The upright edge of a double-sided whiteboard frames the panel and also guides the board up and down its stand. Two are used per board, 60,000 a year.

Measured from the rail's outer face and its mid-plane:

- The panel is 12.6 mm thick, with sharp sheared steel edges. Its edge lies 13.8 mm in and must be covered by at least 3 mm on both faces.
- A clamp runs along the outer side: an M8 bolt, held by a plate 16.4 mm wide and 9 mm deep that must stay captive. It pulls outward with 1,250 N against a flat 53 mm disc outside.
- Guides 20.4 mm apart embrace the rail.
- Corner pieces take up 30 mm at each end of the 910 mm board. Each enters the rail with a tongue 18 mm long, 9.7 × 16.7 mm in section, centred 6.5 mm in. A 3.5 mm screw from behind goes into the tongue, 11 mm from the rail's end.
- Hands and cleaner touch it daily.

Every demand except the screws is constant along the length, so this is an extrusion: aluminium 6063-T6, sawn to 850 mm and anodised black against wear and hands.

The section is 18 × 20 mm with 1.5 mm walls. On the outside, a T-slot 17 mm wide and 10 mm deep takes both the clamp's plate and the corners' tongues. Its 9.2 mm mouth passes the M8 bolt and leaves a lip of 3.9 mm on each side to hold the plate. The disc outside backs these lips, so they are squeezed rather than bent open.

On the inside, a channel with a 12.9 mm mouth takes the panel and covers its edge by 4.2 mm. Behind its lips it widens, which leaves room for glue.

The outer edges are rounded 3 mm for hands. The only machining is a 3.9 mm hole at each end, drilled through the back wall alone, so the front stays clean.

CAD program (FreeCAD, mm):

```python
"""Side rail."""

import FreeCAD as App
import Part
from FreeCAD import Vector

BOARD_H = 910
SKIN_T, CORE_T = 0.3, 12
PANEL_T = CORE_T + 2 * SKIN_T
RAIL_W, RAIL_T, RAIL_R = 18, 20, 3
RAIL_WALL = 1.5
TRACK_D, TRACK_W, TRACK_MOUTH = 10, RAIL_T - 2 * RAIL_WALL, 9.2  # T-slot for an M8 bolt
TRACK_MID = RAIL_WALL + TRACK_D / 2
CHANNEL_AT = TRACK_D + 2 * RAIL_WALL
PANEL_SLOT = PANEL_T + 0.3
CORNER_L = 30
TONGUE_SCREW_AT = 11
SIDE_RAIL_L = BOARD_H - 2 * CORNER_L
SCREW_CLEAR = 3.9


def long_edges(shape, length):
    return [edge for edge in shape.Edges if abs(edge.Length - length) < 1e-4]


def bar(x, width, thickness, length, radius=0):
    """Box along Z that starts at x, centred in Y and Z, with its long edges rounded."""
    box = Part.makeBox(width, thickness, length, Vector(x, -thickness / 2, -length / 2))
    return box.makeFillet(radius, long_edges(box, length)) if radius else box


def rail(length):
    """X runs from the rail's outer face toward the panel, Y toward the back."""
    body = bar(0, RAIL_W, RAIL_T, length, RAIL_R)
    track = bar(RAIL_WALL, TRACK_D, TRACK_W, length, 0.5)
    mouth = bar(0, TRACK_MID, TRACK_MOUTH, length)
    # channel for the panel
    channel = bar(CHANNEL_AT, RAIL_W - RAIL_WALL - CHANNEL_AT, TRACK_W, length, 1.5)
    slot = bar(CHANNEL_AT, RAIL_W, PANEL_SLOT, length)

    def is_tip(edge):
        at = edge.CenterOfMass
        return abs(at.y) < RAIL_T / 2 - RAIL_R - 0.1 and not RAIL_WALL + 1 < at.x < CHANNEL_AT + 1

    profile = body.cut(track).cut(mouth).cut(channel).cut(slot).removeSplitter()
    return profile.makeFillet(0.3, [edge for edge in long_edges(profile, length) if is_tip(edge)])


def rail_holes(length):
    return [(TRACK_MID, end * (length / 2 - TONGUE_SCREW_AT)) for end in (-1, 1)]


length = SIDE_RAIL_L

holes = [
    Part.makeCylinder(SCREW_CLEAR / 2, 2 * RAIL_WALL, Vector(x, RAIL_T / 2, z), Vector(0, -1, 0))
    for x, z in rail_holes(length)
]

result = rail(length).cut(holes)
Part.show(result)
```
